The 160 A breaker in a switch cabinet must stand forward of its mounting plate, so that its toggle comes through the front panel. Its back has to lie 77 mm in front of the plate. The breaker weighs 1.9 kg, is 105 mm wide and 161 mm high, and is held by four M5 screws at 35 x 110 mm, driven from the front. The plate offers four M6 threads at 132 mm across and 90 mm up, about the same centre. The toggle takes 60 N up or down, 118 mm in front of the breaker's back. A cable tie mount needs an M5 thread on the left side, 49 mm from the plate and 21 mm above the centre. One per cabinet, 300 a year.

Four loose spacers would each need handling. One hat-shaped bracket of 3 mm steel sheet gives the breaker a flat seat and is made by laser and press brake.

The crown is 100 mm wide and 130 mm high, which takes the 35 x 110 mm screw pattern, and stands 77 mm off the plate. Feet 28 mm wide reach outward, so their screws at 132 mm lie outside the crown and can be driven from the front before the breaker goes on.

The toggle's push acts 77 + 118 = 195 mm from the plate: 60 N x 0.195 m = 11.7 N m. Over screws 90 mm apart that is 130 N on each pair, little for M6.

The back of the crown is hard to reach once the bracket is mounted, so the breaker's screws go into pressed-in clinch nuts. A fifth nut in the left side serves the cable tie.

CAD program (OpenSCAD, mm):

```openscad
// Breaker saddle. Brings the breaker's nose up to the panel.
// Origin: on the plate's front face, behind the breaker's centre; x runs to the right, y up and z to the front.
// Places such as PLATE_Y and BREAKER_Z are the cabinet's, whose y runs to the rear and z up.

$fn = 96;

SHEET = 2;
THICK_SHEET = 3;
CAB_BACK = -295;
BOSS_H = 13;
PLATE_Y = CAB_BACK - SHEET - BOSS_H - THICK_SHEET;  // front face
BREAKER_X = 180;
BREAKER_Z = 821;
BREAKER_Y = -390;
BREAKER_SCREWS = 110;
POLE_PITCH = 35;
SADDLE_W = 100;
SADDLE_H = 130;
SADDLE_FOOT = 28;
SADDLE_SCREWS = [132, 90];
MOUNT_REACH = 14;
CLINCH_5 = 6.4;  // shank of an M5 clinch nut
CLEAR_6 = 6.6;   // clearance for M6
SIDES = [1, -1];
eps = 0.01;

SADDLE_TIE = [BREAKER_X - SADDLE_W / 2, PLATE_Y - 35, BREAKER_Z + 21];

x = SADDLE_W / 2;
toe = x + SADDLE_FOOT;
high = PLATE_Y - BREAKER_Y;
bend_r = THICK_SHEET;  // inside radius of the bends

function corners(width, height) =
    [for (a = SIDES, b = SIDES) [a * width / 2, b * height / 2]];

function arc(centre, r, start, end, steps = 24) =
    [for (i = [0 : steps])
        let (a = start + (end - start) * i / steps)
        centre + r * [cos(a), sin(a)]];

// Section of the bent sheet, from the middle to one toe
module half_section() {
    outer_r = bend_r + THICK_SHEET;
    foot_bend = [x + bend_r, outer_r];
    top_bend = [x - outer_r, high - outer_r];
    polygon(concat(
        [[toe, THICK_SHEET]],
        arc(foot_bend, bend_r, 270, 180),
        arc(top_bend, outer_r, 0, 90),
        [[0, high], [0, high - THICK_SHEET]],
        arc(top_bend, bend_r, 90, 0),
        arc(foot_bend, outer_r, 180, 270),
        [[toe, 0]]
    ));
}

module section() {
    half_section();
    mirror([1, 0]) half_section();
}

// Cutters along z, from start to end
module holes(d, start, end, at = [[0, 0]]) {
    for (p = at)
        translate([p[0], p[1], start - eps])
            cylinder(d = d, h = end - start + 2 * eps);
}

difference() {
    rotate([90, 0, 0])
        linear_extrude(height = SADDLE_H, center = true)
            section();
    holes(CLEAR_6, 0, THICK_SHEET, corners(SADDLE_SCREWS[0], SADDLE_SCREWS[1]));
    holes(CLINCH_5, high - THICK_SHEET, high, corners(POLE_PITCH, BREAKER_SCREWS));
    translate([-x, SADDLE_TIE[2] - BREAKER_Z, PLATE_Y - SADDLE_TIE[1] + MOUNT_REACH])
        rotate([0, 90, 0])
            holes(CLINCH_5, 0, THICK_SHEET);
}
```
